- Carries one propeller motor of a parcel drone on the end of an arm. 160 a year.
- Datum: motor axis, with x along the arm.
- Motor: 72 mm base with four M4 threads, 7 mm deep, on a 36 mm circle at 45 degrees to x. Its 15 mm shaft ends at the base, with a 17.6 mm circlip. The base has cooling windows 28 mm from the axis, two of them on x.
- Arm side: two clamp blocks at x = ±45 mm, each 8 mm thick and 31 mm wide, with M3 threads at y = ±12 mm, usable for 7.5 mm.
- A lamp's face begins at x = +50 mm.
- Loads: 42 N along the axis and 1.4 N m about it in flight; 50 N along the axis on a hard landing.
- Outdoors, dry days, salt air.

The motor and two clamp blocks must be joined by something flat, light and stiff, so I laser-cut it from 6061 sheet, then tumble and anodise it. No tool is needed.

The strip is 100 x 48 mm and ends level with the lamp's face. It swells to a 58 mm disc round the motor screws, with 10 mm fillets where the two outlines meet. A 20 mm hole clears the shaft end and circlip. Two slots of 26 x 12 mm, 29 mm from the axis, lie over cooling windows of the motor and let air to the windings.

The slots make the weakest section, 22 mm of metal. With 25 N at each clamp on landing, the moment there is 25 x 16 = 400 N mm, and at 2.28 mm thick the stress is a little over 20 MPa. Strength is no issue, so the thickness serves stiffness. An 8 mm screw still gets 5.7 mm of thread in motor or clamp without bottoming.

The part in build123d (millimetres):

```python
"""Motor plate."""

import math
from functools import cache
from build123d import *

def sin(angle):
    return math.sin(math.radians(angle))


def cos(angle):
    return math.cos(math.radians(angle))


def polar(radius, angle, across=0):
    return radius * cos(angle) - across * sin(angle), radius * sin(angle) + across * cos(angle)


M3_CLEAR = 3.4
M4_CLEAR = 4.5
POD_END = 50
POD_W = 46
POD_BOLT = 12
POD_CLAMPS, POD_WAIST = (-45, 45), 58
MOTOR_PLATE = 2.28
MOTOR_PCD = 36
MOTOR_SCREWS = [polar(MOTOR_PCD / 2, a) for a in (45, 135, 225, 315)]


@cache
def make_motor_plate():
    with BuildPart() as plate:
        with BuildSketch() as outline:
            RectangleRounded(2 * POD_END, POD_W + 2, 4)
            Circle(POD_WAIST / 2)
            fillet([v for v in outline.vertices() if abs(v.X) < POD_WAIST / 2 - 1], 10)
            Circle(10, mode=Mode.SUBTRACT)  # clears the shaft's end
            with Locations((-29, 0), (29, 0)):
                SlotOverall(26, 12, rotation=90, mode=Mode.SUBTRACT)  # air for the windings
        extrude(amount=MOTOR_PLATE)
        with Locations([(x, s * POD_BOLT) for x in POD_CLAMPS for s in (-1, 1)]):
            Hole(M3_CLEAR / 2)
        with Locations(MOTOR_SCREWS):
            Hole(M4_CLEAR / 2)
    return plate.part


result = make_motor_plate()
```
